A bench instrument has an open frame, and each side needs a removable cover over mains wiring. One design should serve left and right. Heights are from the bench; lengths are from the middle of the side.

- The frame's end panels offer M4 threads at ±169.3 mm, heights 60, 205 and 350, and the base one at 0, height 30.
- The end panels also have 5 mm holes at ±169.3, whose lower edges are at height 373, for hanging the cover while it is screwed.
- The frame starts at height 16. The lid's lip begins at height 392 and is 368 mm long; the cover should finish flush with its ends.
- An earth lead reaches the inside at 0, height 350, and needs an M4 stud.
- The open door of the instrument comes to rest against the front edge.
- The cover comes off only with a tool.
- 300 a year are needed.

One drawing for both sides means that the part must be symmetrical about its middle. A flat sheet does this: turned half round about the vertical, it fits the other side. It also needs no brake.

I take 1.5 mm DC01 steel, laser cut, with brushed edges and powder coat. The earth point stays bare inside. The sheet is 368 mm long and 375.5 mm high, from height 16 to 391.5, which leaves 0.5 mm under the lid's lip.

Seven 4.5 mm holes take the M4 screws and give 0.25 mm of play all round. Two 4 mm holes at height 375 take pressed studs, which drop into the frame's holes and carry the panel while the screws go in. A third stud, for the earth lead, sits midway at height 350. The studs' heads are flush, so the powder hides them.

The model, in build123d:

```python
"""Side panel."""

from build123d import *

UP = (0, 0, 1)
BACK = (0, 1, 0)
RIGHT = (1, 0, 0)
CUT = Mode.SUBTRACT
BOTH = (-1, 1)
CLEAR = {3: 3.4, 4: 4.5, 5: 5.5, 6: 6.6}
DEPTH = 368
TOP = 408
SHEET = 1.5  # thickness
FOOT_H = 16
LID_LIP = 16
LID_GAP, LID_PLAY = 0.2, 0.5  # at its ends, where the panels give, and at its sides, where they don't
REAR = DEPTH - 2 * (SHEET + LID_GAP)  # the rear panel's face
MIDDLE = REAR / 2
SIDE_TOP = TOP - LID_LIP - LID_PLAY  # the panel's top edge, just under the lid's lip
SIDE_SCREW_Y, SIDE_SCREW_Z, SILL_SCREW_Z = 13, (60, 205, 350), 30
PEG_D = 4
PEG_Z = 375
SIDE_EARTH_Z = 350


def facing(point, way=UP, across=None):
    return Plane(origin=point, z_dir=way, x_dir=across or (BACK if way[0] else RIGHT))


def at(point, way=UP, across=None):
    """The place of a piece whose own z axis points along way."""
    return Location(facing(point, way, across))


def span(size, middle=0):
    return middle - size / 2, middle + size / 2


def block(xs, ys, zs, mode=Mode.ADD):
    with Locations((min(xs), min(ys), min(zs))):
        Box(*(abs(b - a) for a, b in (xs, ys, zs)), align=Align.MIN, mode=mode)


def rods(d, starts, way, length, mode=Mode.ADD):
    with Locations(*[at(p, way) for p in starts]):
        Cylinder(d / 2, length, align=(Align.CENTER, Align.CENTER, Align.MIN), mode=mode)


def drill(d, starts, way, depth):
    rods(d, starts, way, depth, CUT)


with BuildPart() as panel:
    block((0, SHEET), span(DEPTH), (FOOT_H, SIDE_TOP))
    drill(CLEAR[4], [(0, s * (MIDDLE - SIDE_SCREW_Y), z) for s in BOTH for z in SIDE_SCREW_Z] + [(0, 0, SILL_SCREW_Z)], RIGHT, SHEET)
    drill(4, [(0, 0, SIDE_EARTH_Z)], RIGHT, SHEET)
    drill(PEG_D, [(0, s * (MIDDLE - SIDE_SCREW_Y), PEG_Z) for s in BOTH], RIGHT, SHEET)

result = panel.part
```
